On top of a polished 60 mm column, a rope passes from a weight inside to an arm outside. We need the rotating top that carries its sheave and follows the arm round; 200 a year.

Heights are from the lower face of a 6005 bearing (25 × 47 × 12), centred on the column.

- The column ends at −3.5. A fixed bush fills the bearing's bore. Its 55 mm flange reaches from −3.5 to −1.5 and must be covered.
- Sheave: 44 mm in diameter, 10 wide, on a 6 × 28 pin at +39.5, 20 mm off the axis. One rope fall runs down the axis, the other outside.
- Each fall pulls 127 N.
- The rope's end, 9.3 mm across, goes down through the top before the sheave is in.
- The bush is pressed in last, with the bearing already in the top. The bearing's inner ring must be backed from above meanwhile.

Nothing may stand above +75.

The part continues the column, so it is turned from stainless bar at 60 mm and polished. Its skirt, bored 56, covers the bush's flange and ends 0.5 mm above the tube.

The bearing's outer ring presses 0.01 mm tight into its seat, up to a shoulder at +12. A 40 mm relief keeps the inner ring free.

An 11 mm slot gives the sheave 0.5 mm each side and is open toward the outer rope. Flats leave two ears 8.5 mm thick for the pin.

The pressing order shapes the rest. If the bush were pushed against the outer ring's shoulder alone, the whole force would pass through the balls. So the slot's floor opens into a window 11 × 36, through which a forked anvil reaches the inner ring. The window ends 18 mm from the axis, inside the shoulder's 20, so the shoulder stays whole. The rope's end passes the same way. The bearing should be a sealed one, as dust can fall in.

The model, in FreeCAD:

```python
"""Pulley head. The top of the column.

Here z counts from the ground under the machine; the bearing's lower face, the brief's zero, is at z = 1715.5.
"""

import FreeCAD as App
import Part
from FreeCAD import Vector

BOTH = (-1, 1)

HEIGHT = 1778
COLUMN_D = 60
COLUMN_TOP = 1712
TOP_HOLE_Z = 1768
TOP_HOLE_ANGLE = -54
BEARING_Z = COLUMN_TOP + 3.5
BEARING_D = 47
BEARING_W = 12
SKIRT_Z = COLUMN_TOP + 0.5
SKIRT_BORE = 56
ROPE_R = 20
ROPE_BORE = 10
SHEAVE_D = 44
SHEAVE_Z = 1755
SHEAVE_SLOT = 11
EAR_X = 14
EAR_Y = 9
SLOT_FLOOR = SHEAVE_Z - SHEAVE_D / 2 - 1
EAR_FLOOR = SHEAVE_Z - 6
RELIEF_D = 40
RELIEF_H = 1.5
WINDOW_Y = 18  # so far each way the slot is open down to the bearing (a sealed one, 2RS), for a forked anvil on its inner ring


def revolved(points, base, axis):
    """The closed outline of (x, z) points, drawn from base in the XZ plane, turned about the axis through base."""
    corners = [base + Vector(x, 0, z) for x, z in points]
    face = Part.Face(Part.makePolygon(corners + corners[:1]))
    return face.revolve(base, axis, 360)


def pocket(x0, x1, y0, y1, floor, radius):
    """A round-cornered cutter from the floor up to the top of the head."""
    box = Part.makeBox(x1 - x0, y1 - y0, HEIGHT - floor, Vector(x0, y0, floor))
    upright = [e for e in box.Edges if abs(e.Vertexes[0].Z - e.Vertexes[1].Z) > 1e-6]
    return box.makeFillet(radius, upright)


def countersunk(d, depth, sink):
    """A plain hole along x, countersunk at 90 degrees to the diameter sink."""
    return revolved(
        [(2, 0), (-depth, 0), (-depth, d / 2), ((d - sink) / 2, d / 2), (2, sink / 2 + 2)],
        Vector(COLUMN_D / 2, 0, TOP_HOLE_Z),
        Vector(1, 0, 0),
    )


def pulley_blank():
    seat, high = BEARING_D / 2 - 0.005, BEARING_Z + BEARING_W
    return revolved(
        [
            (SKIRT_BORE / 2, SKIRT_Z),
            (COLUMN_D / 2, SKIRT_Z),
            (COLUMN_D / 2, HEIGHT),
            (0, HEIGHT),
            (0, SLOT_FLOOR),
            (ROPE_BORE / 2, SLOT_FLOOR),
            (ROPE_BORE / 2, high + RELIEF_H),
            (RELIEF_D / 2, high + RELIEF_H),
            (RELIEF_D / 2, high),
            (seat, high),
            (seat, BEARING_Z),
            (SKIRT_BORE / 2, BEARING_Z),
        ],
        Vector(0, 0, 0),
        Vector(0, 0, 1),
    )


part = pulley_blank()
for end, floor in ((COLUMN_D, SLOT_FLOOR), (WINDOW_Y, BEARING_Z)):
    part = part.cut(pocket(-SHEAVE_SLOT / 2, SHEAVE_SLOT / 2, -WINDOW_Y, end, floor, 5.2))
for s in BOTH:
    x0, x1 = sorted((s * EAR_X, s * COLUMN_D))
    part = part.cut(pocket(x0, x1, EAR_Y, COLUMN_D, EAR_FLOOR, 5.2))

sheave_pin = Part.makeCylinder(6 / 2, 2 * (EAR_X + 2), Vector(-EAR_X - 2, ROPE_R, SHEAVE_Z), Vector(1, 0, 0))
top_hole = countersunk(6.2, 6, sink=9)
top_hole.rotate(Vector(0, 0, 0), Vector(0, 0, 1), TOP_HOLE_ANGLE)

result = part.cut(sheave_pin).cut(top_hole).removeSplitter()
Part.show(result)
```
